- Joins a bought swivel caster to the rocking wheel arm of an indoor pallet robot.
- Datum: the caster's swivel axis, at the top face of its mounting plate.
- Caster plate: 85 mm across, 105 mm fore and aft, 4 mm thick, with four 9 mm holes for M8 at 60 x 80 mm. It bears from below.
- Arm: an upright 12 mm steel plate running fore and aft, its middle 17 mm inboard of the axis. It ends 45 mm ahead of the axis, and its lower edge may be cut to suit.
- Load: 4 kN upward, the caster's full rating. It acts at the wheels, which trail the swivel axis by 28 mm and may swing to any side.
- The caster must come off from below with the arm in place.
- 200 a year.

The part turns the thin lower edge of an upright plate into a flat face for four bolts. A 10 mm S235 plate, laser-cut and welded under the arm, does this without bending or milling.

Its outline matches the caster plate, 85 x 105 mm, so the caster bears over its whole face. The inboard holes lie only 7 mm from the arm's face. A 13 mm nut has no room there beside the weld, so all four holes are tapped M8 and the bolts go in from below. The edges of the inboard holes are 3 mm from the arm, so the inboard weld, a 5 mm fillet, keeps to the middle 60 mm between them.

The outboard bolt line overhangs the arm by 41 mm. With the wheels swung outboard, the load acts 11 + 28 = 39 mm from the arm's face, and the plate sees 4000 x 39 / (105 x 10² / 6) = 89 MPa. Even with all the load on the bolt line it would see 94 MPa, well below the yield of 235. The inboard weld is then pulled with 4000 x 39 / 12 = 13 kN, which is 62 MPa on its throat of 3.5 x 60 mm.

The part in FreeCAD (millimetres):

```python
"""Caster seat."""

import FreeCAD as App
import Part
from FreeCAD import Vector

CASTER_PLATE = (85, 105, 4)
CASTER_HOLES = (60, 80)
CASTER_SEAT_T = 10
SIDES = (-1, 1)


def four(a, b, about=(0, 0)):
    """The corners of an a x b pattern."""
    return [(about[0] + s * a / 2, about[1] + t * b / 2) for s in SIDES for t in SIDES]


def pierce(shape, d, spots):
    """Round holes through the seat. A hole at a screw's own diameter is tapped."""
    holes = [Part.makeCylinder(d / 2, CASTER_SEAT_T + 2, Vector(x, y, -1)) for x, y in spots]
    return shape.cut(holes)


width, length = CASTER_PLATE[:2]
seat = Part.makeBox(width, length, CASTER_SEAT_T, Vector(-width / 2, -length / 2, 0))
corners = [
    e
    for e in seat.Edges
    if abs(e.Vertexes[0].X - e.Vertexes[1].X) < 1e-6
    and abs(e.Vertexes[0].Y - e.Vertexes[1].Y) < 1e-6
]
seat = seat.makeFillet(6, corners)
seat = pierce(seat, 8, four(*CASTER_HOLES))

result = seat
Part.show(result)
```
